When a cold plate is lowered onto a processor, six of these feet find the socket's nuts and stop the plate tipping under the first screw. Heights are from the plate's underside, seated.

- Plate: copper, 5 mm thick, with a 6.4 mm through hole and a 12 mm recess, 1 mm deep, round it below.
- Nut: 7 mm across, on the hole's axis, its top 5.5 mm down. Begin to guide at least 1 mm before the plate seats. The six together place it within 0.3 mm.
- A steel plate lies 7.5 mm down. Never touch it when seated.
- A 4 mm screw shoulder passes through and slides 3.7 mm.
- A clip, 7 mm across and 0.6 mm thick, is pushed onto the screw from the side facing the plate's centre. With the screw released it pulls up on the foot at 0 mm with about 25 N.
- Dry, warm server air. 24,000 a year.

At 24,000 a year a small moulding is the obvious route, and glass-filled PPS keeps its press fit when warm. The 6.48 mm spigot is pressed into the 6.4 mm hole from below. A 10 mm flange, 1 mm thick, fills the recess's depth, so the clip's pull goes into copper and not into the press fit.

Below it hangs only half a sleeve, on the outward side. That leaves the inboard side open for the clip, and six outward halves still centre the plate between them. The sleeve starts at 7.4 mm bore and opens slightly for draft, so it clears the nut by under 0.3 mm. It reaches 7.1 mm down: 1.6 mm past the nut's top, with a 0.7 mm lead at its tip, and 0.4 mm short of the steel plate. The 4.4 mm bore lets the shoulder slide. The mould parts under the flange.

The part in CadQuery (millimetres):

```python
"""Guide foot. z = 0 is the underside of the base. Half a sleeve hangs round the nut, and leaves a way in for the clip."""

from math import radians, tan
import cadquery as cq

chip_h = 8.8
stiffener_t = 1.5
pad_t = 0.2
core_draft = 0.6
foot_d, foot_bore, foot_floor, foot_lead, foot_gap = 10, 7.4, 1, 0.7, 0.4  # the gap leaves all the load on the processor
spigot_d = 6.48
spigot_l = 3.8
spigot_bore = 4.4
base_z = chip_h + pad_t

drop = base_z - stiffener_t - foot_gap
lean = drop * tan(radians(core_draft))

sleeve = (
    cq.Workplane("XZ")
    .polyline([
        (foot_bore / 2, 0),
        (foot_bore / 2 + lean, foot_lead - drop),
        (foot_bore / 2 + foot_lead, -drop),
        (foot_d / 2 - lean, -drop),
        (foot_d / 2, 0),
    ])
    .close()
    .revolve(360, (0, 0), (0, 1))
)
open_side = (
    cq.Workplane("XZ")
    .polyline([(-lean, drop), (2 * lean, -2 * drop), (-foot_d, -2 * drop), (-foot_d, drop)])
    .close()
    .extrude(foot_d, both=True)
)
base = cq.Workplane("XY").circle(foot_d / 2).extrude(foot_floor)
spigot = cq.Workplane("XY").circle(spigot_d / 2).extrude(foot_floor + spigot_l)

foot = (
    sleeve.cut(open_side)
    .union(base)
    .union(spigot)
    .edges(">Z")
    .chamfer(0.3)
    .faces(">Z")
    .workplane(origin=(0, 0, 0))
    .hole(spigot_bore)
)

result = foot
```
